Two welding leads must pass 1000 A, without a pause, into the top of a torch. The torch is an upright copper tube of 24 mm outside diameter. Design the terminal that joins them; 60 a year.

Take the tube's axis and top end as datum. The leads come down in front of the tube, side by side. Each ends in a flat lug 36 mm wide and 5 mm thick, for an M12 bolt 25 mm long. Screw heads on a bracket begin 44 mm behind the axis.

The tube slides in an insulating clamp whose upper face lies 60 mm below the tube's top. It must still be able to move 30 mm down, and there your part should act as the stop. The arc is close by, so expect heat.

Copper is the choice for 1000 A, and the joint to the tube must not loosen with heat, so I silver-braze it. A 24.25 mm hole leaves the gap for the braze.

The clamp leaves 60 - 30 = 30 mm of height, and the lug uses all of it, so its underside is the stop. The block is sawn from 80 × 30 mm bar, 72 mm long. Beside the hole 1670 mm² of copper remains, which is 0.6 A/mm² at full current.

Two blind M12 threads in the front face stand 40 mm apart, leaving 4 mm between the cable lugs. They are 24 mm deep for the 20 mm of bolt that enters. The tube's axis lies 52 mm behind that face, so the drillings end before they come level with the tube's hole. Behind the axis the block reaches 20 mm, well clear of the screw heads.

The model, in build123d:

```python
"""Torch lug.

The origin is the middle of the front face, with y toward the back and z up; the tube's axis stands at y = 52 and its top end at z = 15.
"""

from collections import namedtuple
from build123d import *

Y = Vector(0, 1, 0)
Z = Vector(0, 0, 1)
BOTH = (-1, 1)
PITCH = {5: 0.8, 6: 1, 8: 1.25, 10: 1.5, 12: 1.75, 16: 2}
COUNTERSINK = 22.4
Bore = namedtuple("Bore", "at way d depth kind pitch")


def hole(at, way, d, depth, kind="drilled"):
    """kind: drilled (through), sunk (through, countersunk), flat (flat-bottomed), pocket (blind), reamed (through) or seat (reamed, blind)."""
    return Bore(tuple(at), tuple(way), d, depth, kind, None)


def tap(at, way, d, depth, pitch=None, blind=False):
    return Bore(tuple(at), tuple(way), d, depth, "blind tap" if blind else "tap", pitch or PITCH[d])


def flat_bar(w, h):
    return {"type": "rect", "w": w, "h": h}


TORCH_BORE = 24.25
TORCH_LUG, TORCH_LUG_L, TORCH_LUG_OUT, LEAD_U = flat_bar(30, 80), 72, 52, 20
TORCH_LUG_HOLES = [hole((0, TORCH_LUG_OUT, TORCH_LUG["w"] / 2), -Z, TORCH_BORE, TORCH_LUG["w"]), *(tap((i * LEAD_U, 0, 0), Y, 12, 24, blind=True) for i in BOTH)]


def section(stock, axis="Z", at=0):
    """A stock section, square to the axis."""
    with BuildSketch({"X": Plane.YZ, "Y": Plane.ZX, "Z": Plane.XY}[axis].offset(at)) as face:
        if stock["type"] == "box":
            RectangleRounded(stock["w"], stock["h"], stock["r"])
            RectangleRounded(stock["w"] - 2 * stock["wall"], stock["h"] - 2 * stock["wall"], stock["r"] - stock["wall"], mode=Mode.SUBTRACT)
        elif stock["type"] == "rect":
            Rectangle(stock["w"], stock["h"])
        else:
            Circle(stock["d"] / 2)
            if "wall" in stock:
                Circle(stock["d"] / 2 - stock["wall"], mode=Mode.SUBTRACT)
    return face.sketch


def pilot(bore):
    """Diameter and depth of the drilling under a blind thread or seat."""
    return (round(bore.d - bore.pitch, 1), bore.depth + 3 * bore.pitch) if bore.pitch else (bore.d - 0.25, bore.depth + 0.5)


def drill(bores):
    """Cuts holes in the piece that is being built; threads stand at their major diameter."""
    cutters = []
    for bore in bores:
        at, way = Vector(bore.at), Vector(bore.way)
        cutters.append(Solid.make_cylinder(bore.d / 2, bore.depth, Plane(at, z_dir=way)))
        if bore.kind == "sunk":
            cutters.append(Solid.make_cone(COUNTERSINK / 2, bore.d / 2, (COUNTERSINK - bore.d) / 2, Plane(at, z_dir=way)))
        elif bore.kind in ("blind tap", "seat", "pocket"):
            d, depth = (bore.d, bore.depth) if bore.kind == "pocket" else pilot(bore)
            cutters += [Solid.make_cylinder(d / 2, depth, Plane(at, z_dir=way)), Solid.make_cone(d / 2, 0, 0.3 * d, Plane(at + way * depth, z_dir=way))]
    for cutter in cutters:
        add(cutter, mode=Mode.SUBTRACT)


stock = TORCH_LUG
length = TORCH_LUG_L
axis = "Y"
bores = TORCH_LUG_HOLES
start = 0

with BuildPart() as piece:
    extrude(section(stock, axis, start), length)
    drill(bores)

result = piece.part
```
